A 750 W servo motor needs a front end that bolts it to the machine, carries the front bearing and closes the tubular frame; 20,000 are needed a year. From the mounting face and shaft axis, seen from behind with x to the right and y up, the machine has a 70 H7 bore and four M6 threads on a 90 mm circle at 45°, with screws and 12 mm washers fitted from behind; a 47 × 14 mm bearing starts 4 mm back on a 20 mm shaft, with a 1.2 mm circlip ahead of it; the frame, 80 mm across and bored 73 mm, starts 15 mm back and is held by four M4 screws at (-18, 35) and its quarter turns, reaching to 8.7 mm, with a 2 mm dowel at (-12.5, -37.3) that stands 3 mm out of the frame's front face; and a clamping plate on the bearing's rear face has M3 screws on a 56 mm circle, at 27° and its quarter turns. The bearing loads it with 577 N radially and 194 N axially, and a 1 mm wire mustn't enter at the shaft.

The loads are modest: 577 N on a 47 × 14 mm seat is under 1 MPa. Shape and volume decide, so I die-cast it in A380 and turn the fits. An 8 mm flange carries a 70 mm pilot, 3 mm high. Behind the flange the neck's floor lies at a radius of 38.8 mm, and its ribs stand 6.1 mm from each bolt's centre, which just leaves room for a 6 mm washer radius.

The seat is 47.02 mm and ends 0.15 mm short of the bearing, so the plate clamps the ring and not the casting. Ahead of the bearing, a 41 mm recess clears the circlip by 0.5 mm. The shaft hole is 21 mm, a gap of 0.5 mm a side. Four pockets round the bearing leave a boss wall of 3 mm, and the ribs between them take the M3 threads. A rear spigot of 72.96 mm centres the frame. The M4 screws engage 6.3 mm of thread, about one and a half diameters.

CAD program (CadQuery, mm):

```python
"""Front bracket."""

import math
import cadquery as cq

SIDE = 80
FLAT_W = 46
RIB_X, RIB_Y, RIB_R = 25.7, 36.3, 1  # the stepped corners let M6 cap screws reach the flange
NECK_FLOOR_R = 38.8  # behind each mounting hole the floor leaves room for a 12 mm washer
FLANGE_T, FLANGE_R = 8, 5
BOLT_CIRCLE, BOLT_HOLE = 90, 7  # mounting face: 4 x M6 on PCD 90
PILOT_D, PILOT_H = 70, 3  # pilot 70 h7
RECESS_D, RECESS_STEP_D, RECESS_STEP, SHAFT_HOLE = 63, 53, 1, 21
FRAME_AT = 15
LEAD_IN = 0.5
DRAFT = 1.5
DRAFT_IN = 3
CAST_R = 1
TAP_DRILL = {3: 2.5, 4: 3.3}
FRAME_FRONT_BORE = 73
SPIGOT_BORE = 68
SPIGOT_PLAY = 0.04
SCREW_X, SCREW_Y = 18, 35  # each side has a tie screw near one end and, at COVER_SCREWS, a blind core hole near the other
TIE_THREAD = 7.5
TIE_DRILLED = 10.5
DOWEL = (-12.5, -37.3)
DOWEL_HOLE = 2.1
DOWEL_DEPTH = 4
FRONT_BEARING = (20, 47, 14, 28.6)
FRONT_BEARING_AT = 4
SEAT_PLAY = 0.02
FRONT_BEARING_END, RETAINER_NIP = FRONT_BEARING_AT + FRONT_BEARING[2], 0.15  # the outer ring stands proud of its boss, so that the retainer clamps it
FRONT_BOSS_AT = FRONT_BEARING_END - RETAINER_NIP
FRONT_LIP_D, FRONT_WALL, FRONT_BOSS_D, POCKET_FLOOR, POCKET_ARC, CORE_OUT_D = 41, 2.3, 53, 2.5, 64, 4.5
RETAINER_CIRCLE = 56
RETAINER_ANGLE = 27
RETAINER_THREAD = 7
RETAINER_DRILLED = 9.5


def polar(radius, angle):
    return radius * math.cos(math.radians(angle)), radius * math.sin(math.radians(angle))


def slope(length, angle):
    return length * math.tan(math.radians(angle))


def pinwheel(x, y):
    return [(x, y), (-y, x), (-x, -y), (y, -x)]


def circle_of(diameter, count, first):
    return [polar(diameter / 2, first + k * 360 / count) for k in range(count)]


TIE_SCREWS, COVER_SCREWS = pinwheel(-SCREW_X, SCREW_Y), pinwheel(SCREW_X, SCREW_Y)
BOLT_HOLES = circle_of(BOLT_CIRCLE, 4, 45)
RETAINER_SCREWS = circle_of(RETAINER_CIRCLE, 4, RETAINER_ANGLE)


def revolved(*points):
    """Corners as (radius, z), revolved about the axis."""
    return cq.Workplane("XZ").polyline(points).close().revolve(360, (0, 0), (0, 1))


def discs(z, diameter, places):
    return cq.Workplane("XY", origin=(0, 0, z)).pushPoints(places).circle(diameter / 2)


def four_times(arcs):
    """Repeats the arcs of one quadrant in the other three."""
    return [(pinwheel(*centre)[k], radius, first + 90 * k, last + 90 * k)
            for k in range(4) for centre, radius, first, last in arcs]


def outline(z, arcs, inset=0):
    """Closed wire of arcs (centre, radius, first angle, last angle), joined by lines where they do not meet."""
    wire, end = cq.Workplane("XY", origin=(0, 0, z)), None
    for (x, y), radius, first, last in arcs:
        radius -= math.copysign(inset, last - first)
        start, middle, stop = [(x + dx, y + dy) for dx, dy in (polar(radius, a) for a in (first, (first + last) / 2, last))]
        if end is None:
            wire = wire.moveTo(*start)
        elif math.dist(end, start) > 1e-6:
            wire = wire.lineTo(*start)
        wire = wire.threePointArc(middle, stop)
        end = stop
    return wire.close().val()


def ribbed_outline(floor):
    reach = math.sqrt((floor + RIB_R) ** 2 - (RIB_X + RIB_R) ** 2)
    angle = math.degrees(math.atan2(RIB_X + RIB_R, reach))
    steps = [
        ((SIDE / 2 - RIB_R, FLAT_W / 2 - RIB_R), RIB_R, 0, 90),
        ((RIB_Y + RIB_R, FLAT_W / 2 + RIB_R), RIB_R, 270, 180),
        ((RIB_Y - RIB_R, RIB_X - RIB_R), RIB_R, 0, 90),
        ((reach, RIB_X + RIB_R), RIB_R, 270, 180 + angle),
    ]
    mirrored = [((y, x), radius, 90 - last, 90 - first) for (x, y), radius, first, last in reversed(steps)]
    return four_times(steps + [((0, 0), floor, angle, 90 - angle)] + mirrored)


def drafted(z, arcs, height, angle, neutral):
    """Rises from z, or sinks if the height is negative, and narrows away from the neutral height, where the outline has its full size."""
    ends = [outline(level, arcs, slope(abs(level - neutral), angle)) for level in (z, z + height)]
    return cq.Workplane(obj=cq.Solid.makeLoft(ends, True))


def front_pockets(top):
    """Four pockets round the bearing boss; the ribs between them take the retainer's screws."""
    radius, width = (SPIGOT_BORE + FRONT_BOSS_D) / 4, (SPIGOT_BORE - FRONT_BOSS_D) / 2 + 2 * slope(top - FRONT_BOSS_AT, DRAFT)
    first, last = RETAINER_ANGLE + 45 - POCKET_ARC / 2, RETAINER_ANGLE + 45 + POCKET_ARC / 2
    slot = [
        ((0, 0), radius + width / 2, first, last),
        (polar(radius, last), width / 2, last, last + 180),
        ((0, 0), radius - width / 2, last, first),
        (polar(radius, first), width / 2, first + 180, first + 360),
    ]
    pocket = drafted(top, slot, POCKET_FLOOR - top, DRAFT, top).faces("<Z").edges().fillet(CAST_R).val()
    turned = [pocket.rotate(cq.Vector(0, 0, 0), cq.Vector(0, 0, 1), 90 * k) for k in range(4)]
    return cq.Workplane(obj=cq.Compound.makeCompound(turned))


def front_core_outs(top):
    """Blind holes that even out the wall where no tie screw does."""
    return discs(top, CORE_OUT_D + 2 * slope(top - FRAME_AT, DRAFT_IN), COVER_SCREWS).extrude(POCKET_FLOOR - top, taper=DRAFT_IN)


pilot, seat, spigot = PILOT_D / 2, (FRONT_BEARING[1] + SEAT_PLAY) / 2, (FRAME_FRONT_BORE - SPIGOT_PLAY) / 2
flange = four_times([((SIDE / 2 - FLANGE_R, SIDE / 2 - FLANGE_R), FLANGE_R, 0, 90)])
bracket = (
    drafted(FLANGE_T, flange, -FLANGE_T, DRAFT, FLANGE_T)
    .union(drafted(FLANGE_T, ribbed_outline(NECK_FLOOR_R), FRAME_AT - FLANGE_T, DRAFT, 0))
    .union(revolved((RECESS_STEP_D / 2, 0), (RECESS_STEP_D / 2, -RECESS_STEP), (RECESS_D / 2, -RECESS_STEP), (RECESS_D / 2, -PILOT_H),
                    (pilot - LEAD_IN, -PILOT_H), (pilot, LEAD_IN - PILOT_H), (pilot, 0)))
    .union(revolved((0, FRAME_AT), (spigot, FRAME_AT), (spigot, FRONT_BOSS_AT - LEAD_IN), (spigot - LEAD_IN, FRONT_BOSS_AT), (0, FRONT_BOSS_AT)))
    .cut(revolved((0, 0), (SHAFT_HOLE / 2, 0), (SHAFT_HOLE / 2, FRONT_WALL), (FRONT_LIP_D / 2, FRONT_WALL), (FRONT_LIP_D / 2, FRONT_BEARING_AT),
                  (seat, FRONT_BEARING_AT), (seat, FRONT_BOSS_AT - LEAD_IN), (seat + LEAD_IN, FRONT_BOSS_AT), (0, FRONT_BOSS_AT)))
    .cut(front_pockets(FRONT_BOSS_AT))
    .cut(front_core_outs(FRAME_AT))
    .cut(discs(0, BOLT_HOLE, BOLT_HOLES).extrude(FLANGE_T))
    .cut(discs(FRAME_AT, DOWEL_HOLE, [DOWEL]).extrude(-DOWEL_DEPTH))
)
for size, places, top, thread, drilled in ((4, TIE_SCREWS, FRAME_AT, TIE_THREAD, TIE_DRILLED), (3, RETAINER_SCREWS, FRONT_BOSS_AT, RETAINER_THREAD, RETAINER_DRILLED)):
    bracket = bracket.cut(discs(top, size, places).extrude(-thread))
    bracket = bracket.cut(discs(top, TAP_DRILL[size], places).extrude(-drilled))

result = bracket
```
